In the steering of a small robot vehicle, a crank in the middle moves each front wheel through a link with a ball joint at either end. This part is the bar between the two joints.

- The ball centres are 171 mm apart with the wheels straight.
- Each joint has a female M6 thread, 13 mm deep, whose mouth is 30 mm from the ball's centre.
- A 3 mm thin nut locks each joint.
- The length must be adjustable by a few millimetres to set the wheels parallel.
- A kerb taken at full speed loads it with about 2.5 kN, push or pull. It should stand twice that without bending.
- It hangs under the vehicle in spray and grit.

80 are needed a year.

Between the two joint mouths there are 171 − 60 = 111 mm. A bar of 130 mm puts 9.5 mm of M6 into each joint, which leaves 3.5 mm of its thread depth free. Each thread is 15 mm long: the part in the joint, the 3 mm nut and 2.5 mm to spare. So each joint can be screwed on by 2.5 mm more before its nut runs into the relief, which shortens the link by up to 5 mm in all.

The weakest section is the 4.6 mm relief behind each thread, 16.6 mm². A kerb's 2.5 kN makes 150 MPa there and twice that makes 300 MPa. That is more than S235 stands, so the bar is C45.

Between the threads it is 10 mm thick. Over 171 mm such a bar buckles only at about 35 kN, so the necks decide its strength and a thicker shank would add nothing. It is turned from bright bar and zinc-plated against the spray.

The part in CadQuery (millimetres):

```python
"""Tie rod. About its middle; each thread ends in a relief."""

import cadquery as cq

TIE_ROD, TIE_ROD_D, TIE_THREAD = 130, 10, 15  # it bears 5 kN, twice what a kerb at full speed gives

root = TIE_ROD / 2 - TIE_THREAD
rod = cq.Workplane("XY").cylinder(2 * (root - 2), TIE_ROD_D / 2).faces("<Z or >Z").edges().chamfer(0.5)
for end in ("<Z", ">Z"):
    rod = (
        rod.faces(end).workplane().circle(4.6 / 2).extrude(2)
        .faces(end).workplane().circle(6 / 2).extrude(TIE_THREAD)
        .faces(end).edges().chamfer(0.7)
    )

result = rod
```
